- Inner wall on the left of a tool chest's drawer bay; it carries one slide of each of two drawers.
- Datum: x from the chest's centre, y rearward from mid-depth, z up from the bench.
- Slides: 27 mm high, 175 mm long, with their backs at x = -239 and centres at z = 48 and 105.5. Each takes 4 mm rivets at y = ±64.
- A full drawer weighs 110 N, half on each side. Open, its weight acts at y = -132.
- Neighbouring faces: bottom panel z = 1.4, compartment floor z = 138.7, back panel y = 107.6.
- A front post spans x = -260 to -239, with its rear face at y = -108.3. The chest's side closes the space behind the wall at x = -259.3, so joints must be reached from the drawer bay.
- The post's edge at x = -239 must look clean.
- The drawer opening runs from z = 20 to 138, between a sill and a band. Behind the post, the sill's face fills y = -108.3 to -107.6 up to z = 18, and is spot welded to the post. The band's lower flange lies at z = 138 to 138.7 and reaches back to y = -94.3.
- Yearly need: 50,000.

With the drawer open, the slide's front rivet takes 55 × (132 + 64)/128 = 84 N. That is light work for 0.7 mm DC01, provided the sheet is held on all four sides.

Top, bottom and rear flanges turn into the drawer bay, 14 mm wide, where a spot-welding gun reaches them. The front flange must turn the other way, behind the post, to keep the opening's edge clean. That lap is out of reach, so two windows, 36 x 20 mm with 6 mm corners, let a cranked electrode through. They lie below each slide's place, clear of its seat.

The four slide holes are 4.2 mm, for 4 mm rivets.

The progressive die pierces everything flat and forms top and bottom; the front and rear flanges, which point opposite ways, follow on the brake. Powder coat goes on after welding.

The model, in CadQuery:

```python
"""Left wall."""

import cadquery as cq

X, Y = 260, 109                                   # half width, half depth
OPENING, SILL, HEAD = 239, 20, 138                # drawer opening: half width, bottom, top
T = 0.7                                           # panel sheet, and the inside radius of its bends
FACE = Y - T                                      # band, sill and back lie behind the flanges of the chest's sides
INSIDE = FACE - T
CORNER, RELIEF, LAP = 2, 1, 14                    # corner notches, bend reliefs, spot-welding flanges
WELD_WINDOWS = [(-66, 21), (-66, 76.5)], 36, 20   # in the inner walls: places, size in y and z
DRAWER_Z = (22, 79.5)
SLIDE_Z = 26
WALL_HOLES = (-64, 64)
RIVET_HOLE = 4.2


def make_right_wall():
    """Inner wall that carries the slides; its front edge is the reveal of the opening, and the flange there is welded
    to the post. A cranked electrode reaches that lap and the sill's through two windows."""
    outer, low, high, behind_band = OPENING + T, 2 * T, HEAD + T, LAP - INSIDE + RELIEF

    front = (
        cq.Workplane("XY", origin=(0, 0, SILL - 1))
        .moveTo(OPENING + LAP, -INSIDE)
        .lineTo(outer + T, -INSIDE)
        .tangentArcPoint((-T, T))
        .lineTo(outer, behind_band)
        .lineTo(OPENING, behind_band)
        .lineTo(OPENING, T - INSIDE)
        .tangentArcPoint((2 * T, -2 * T))
        .lineTo(OPENING + LAP, -FACE)
        .close()
        .extrude(HEAD - 0.2 - (SILL - 1))
    )
    back = (
        cq.Workplane("XY", origin=(0, 0, low + CORNER))
        .moveTo(outer, CORNER - FACE)
        .lineTo(outer, INSIDE - 2 * T)
        .tangentArcPoint((-2 * T, 2 * T))
        .lineTo(OPENING - LAP, INSIDE)
        .lineTo(OPENING - LAP, INSIDE - T)
        .lineTo(OPENING - T, INSIDE - T)
        .tangentArcPoint((T, -T))
        .lineTo(OPENING, CORNER - FACE)
        .close()
        .extrude(high - low - 2 * CORNER)
    )
    channel = (
        cq.Workplane("XZ", origin=(0, INSIDE - CORNER, 0))
        .moveTo(OPENING - LAP, low)
        .lineTo(outer - 2 * T, low)
        .tangentArcPoint((2 * T, 2 * T))
        .lineTo(outer, high - 2 * T)
        .tangentArcPoint((-2 * T, 2 * T))
        .lineTo(OPENING - LAP, high)
        .lineTo(OPENING - LAP, high - T)
        .lineTo(OPENING - T, high - T)
        .tangentArcPoint((T, -T))
        .lineTo(OPENING, low + 2 * T)
        .tangentArcPoint((-T, -T))
        .lineTo(OPENING - LAP, low + T)
        .close()
        .extrude(INSIDE - CORNER - behind_band)
    )

    notch_start = CORNER - FACE + RELIEF
    notch = cq.Workplane("XY", origin=(OPENING, notch_start, high - CORNER)).box(
        X - OPENING, behind_band - notch_start, CORNER, centered=False
    )

    # rivet holes and windows
    wall = cq.Workplane("YZ", origin=(OPENING, 0, 0))
    holes = (
        wall.pushPoints([(y, z + SLIDE_Z) for y in WALL_HOLES for z in DRAWER_Z])
        .circle(RIVET_HOLE / 2)
        .extrude(T)
    )
    windows = (
        cq.Workplane("YZ", origin=(OPENING, 0, 0))
        .pushPoints(WELD_WINDOWS[0])
        .rect(*WELD_WINDOWS[1:])
        .extrude(T)
        .edges("|X")
        .fillet(6)
    )
    return front.union(back).union(channel).cut(notch).cut(holes).cut(windows)


result = make_right_wall().mirror("YZ")
```
